- Holds the upper pin of a linear drive on the back plate of an exoskeleton. Two are needed a year.
- Datum: the pin's axis, running front to back, and the plate's face. x is across, z up.
- Pin bush: Ø10 × 12 mm, centred 18 mm off the plate.
- The drive's fork has a 12.4 mm gap round the bush. Its cheeks are 18 mm wide and end 9 mm above the pin. The front cheek is 15 mm thick and reaches 3.2 mm into a recess in the plate.
- The drive's body, Ø54, starts 13 mm below the pin and hangs 6° off vertical.
- Plate: M6 threads at x ±20, z 1 and 23; 6 mm dowels at x ±6, z 22, standing 10 mm proud.
- Thrust: 3,300 N peak, both ways.
- The backpack's walls are 39 mm away, outboard and above. One of its posts, Ø8.6 beside the foot, stands nearer: 32 mm outboard of the pin, at z 14.

Thrust acts 18 mm off the plate, so the foot is tipped by 3,300 × 0.018 = 59 N m. An 8 mm foot, 52 × 39 mm, spreads that over the four M6 screws: about 1 kN each in the worse direction. The two dowels take the thrust in shear.

The fork's front cheek passes through the plane of the foot. A notch 24 mm wide is therefore cut up from below, to 12 mm above the pin. It leaves at least 1 mm round the corners of the tilted cheek.

Behind the notch stands the eye, 12 mm thick, with a seat reamed to Ø10 H7 for the pressed bush. The block that carries it is 29 mm wide, which leaves 0.5 mm beside the M6 heads. Peak pressure in the bush is 3,300 / (8 × 12) = 34 MPa. Pressed bushes are made oversize for a Ø10 H7 seat: in one of Ø9.98, only 0.02 mm tighter, the bore can close onto the 8 mm pin.

It is milled from a 7075 block, with 6.5 mm corners in the notch.

CAD program (FreeCAD, mm):

```python
"""Drive anchor. The pin's axis is at x = 0, z = 0; y runs to the back, and the plate's face lies at y = 159."""

import FreeCAD as App
import Part
from FreeCAD import Vector

CLEAR = {2: 2.4, 2.5: 2.9, 3: 3.4, 4: 4.5, 5: 5.5, 6: 6.6, 8: 9}
DOWEL_D = 6
EYE_W = 12
EYE_SEAT_R = 5  # reamed to 10 H7, as the pressed bush is made oversize for it
PLATE_Y = (145, 159)
ARM_Y = (160, 194)
ARM_MID = sum(ARM_Y) / 2
ANCHOR_HALF, ANCHOR_Z, ANCHOR_T = 26, (-9, 30), 8  # the foot of a drive's anchor, about its pin
ANCHOR_EYE_HALF, ANCHOR_NOTCH = 14.5, 12
ANCHOR_SCREWS, ANCHOR_DOWELS = [(x, z) for x in (-20, 20) for z in (1, 23)], [(-6, 22), (6, 22)]
FRONT, BACK = Vector(0, -1, 0), Vector(0, 1, 0)


def slab(x, z, span, radius=0):
    """A block between two values each of x, z and y, with its edges along y rounded."""
    block = Part.makeBox(x[1] - x[0], span[1] - span[0], z[1] - z[0], Vector(x[0], span[0], z[0]))
    if radius:
        block = block.makeFillet(radius, [e for e in block.Edges if e.BoundBox.YLength > 1])
    return block


def seats(y, spots):
    """A place at each spot (x, z) of the plane at y."""
    return [Vector(x, y, z) for x, z in spots]


def drilled(body, places, direction, *steps):
    """Holes that go down from each place; a step is (diameter, depth)."""
    return body.cut([Part.makeCylinder(diameter / 2, depth, place, direction)
                     for place in places for diameter, depth in steps])


def reamed(body, places, direction, diameter, depth):
    """Blind holes for dowels, drilled 1 deeper than the reamer goes."""
    return drilled(body, places, direction, (diameter, depth), (round(diameter - 0.2, 1), depth + 1))


def bored(body, places, direction, radius, depth, lead_in=0.5):
    """Seats with a lead-in."""
    body = drilled(body, places, direction, (2 * radius, depth))
    return body.cut([Part.makeCone(radius + lead_in, radius, lead_in, place, direction) for place in places])


def fork_room(span):
    """Round the front cheek of a drive's fork, about its pin."""
    return slab((-ANCHOR_NOTCH, ANCHOR_NOTCH), (-20, ANCHOR_NOTCH), span, 6.5)


foot, eye = (PLATE_Y[1], PLATE_Y[1] + ANCHOR_T), (ARM_MID - EYE_W / 2, ARM_MID + EYE_W / 2)
anchor = slab((-ANCHOR_HALF, ANCHOR_HALF), ANCHOR_Z, foot, 3)
anchor = anchor.fuse(slab((-ANCHOR_EYE_HALF, ANCHOR_EYE_HALF), ANCHOR_Z, (foot[1], eye[1]))).removeSplitter()
anchor = anchor.cut(fork_room((foot[0], eye[0])))
anchor = bored(anchor, seats(eye[1], [(0, 0)]), FRONT, EYE_SEAT_R, EYE_W, 0.3)
anchor = drilled(anchor, seats(foot[0], ANCHOR_SCREWS), BACK, (CLEAR[6], ANCHOR_T))
anchor = reamed(anchor, seats(foot[0], ANCHOR_DOWELS), BACK, DOWEL_D + 0.02, 11)

result = anchor.removeSplitter()
Part.show(result)
```
